The thumb rests on this cap at the top of each control stick of a toy transmitter. With z = 0 at the stick's pivot, the ABS stick ends in a 6 mm shoulder at z = 13.2 and a plain 3.6 mm pin from there to z = 16.4. It tilts 25° each way on two crossed axes inside a well whose rim, 12 mm above the pivot, has a radius of about 15.5 mm. The cap goes on last, from outside, must not come off in play, and takes about 5 N sideways from a thumb at full tilt. Make 200,000 a year.

The well sets the head's size. A head of 14 mm whose underside is at z = 17.1 has its lowest point, at 25° on one axis, 17.1 x cos 25° − 7 x sin 25° = 12.5 mm above the pivot. That is still over the rim. With both axes at full tilt, about 35°, it would be 10 mm, so in the corners the cap meets the rim first.

ABS on an ABS pin can be cemented, and that needs no screw in the thumb's way. The bore is 3.7 mm, which leaves 0.05 mm a side for the cement, and the 6 mm neck sits on the stick's shoulder. The bore is deeper than the pin, so the neck always reaches the shoulder.

With 5 N at the top, the neck just above the pin sees 5 x 4.1 = 20.5 N mm, about 1 MPa in a tube of 6 by 3.7 mm. The pin is the weaker section: at the shoulder it sees up to 5 x 7.3 = 36.5 N mm, about 8 MPa in 3.6 mm, where ABS yields at some 40 MPa.

The head is hollowed from below round the neck, so that its top stays near 1.7 mm thick and doesn't sink. Fourteen small pips, 0.5 mm high, give the thumb grip.

The model, in CadQuery:

```python
"""Stick cap."""

import math
import cadquery as cq

STICK_STEM = 3.6
KNOB_D = 14
KNOB_Z = 13.2
KNOB_TOP = 20.5


def post(d, free, root, draft=0.6):
    """A boss or core pin, d across at its free end, widening toward its root."""
    height = abs(root - free)
    return cq.Solid.makeCone(
        d / 2,
        d / 2 + height * math.tan(math.radians(draft)),
        height,
        cq.Vector(0, 0, free),
        cq.Vector(0, 0, math.copysign(1, root - free)),
    )


cap = (
    cq.Workplane(obj=post(KNOB_D - 0.1, KNOB_TOP, KNOB_TOP - 3.4))
    .faces(">Z")
    .edges()
    .fillet(1.6)
    .cut(cq.Workplane(obj=post(KNOB_D - 2.8, KNOB_TOP - 1.7, KNOB_TOP - 3.4)))
    .union(cq.Workplane(obj=post(STICK_STEM + 2.4, KNOB_Z, KNOB_TOP - 1)))
)

# thumb grip
pip = post(0.8, KNOB_TOP + 0.5, KNOB_TOP - 0.1, draft=25)
for r, count in ((4.5, 10), (2, 4)):
    cap = cap.union(
        cq.Workplane("XY").polarArray(r, 0, 360, count).eachpoint(lambda loc: pip.moved(loc))
    )

bore = (
    cq.Workplane("XY", origin=(0, 0, KNOB_Z))
    .circle((STICK_STEM + 0.1) / 2)
    .extrude(KNOB_TOP - 1.7 - KNOB_Z)
)

result = cap.cut(bore)
```
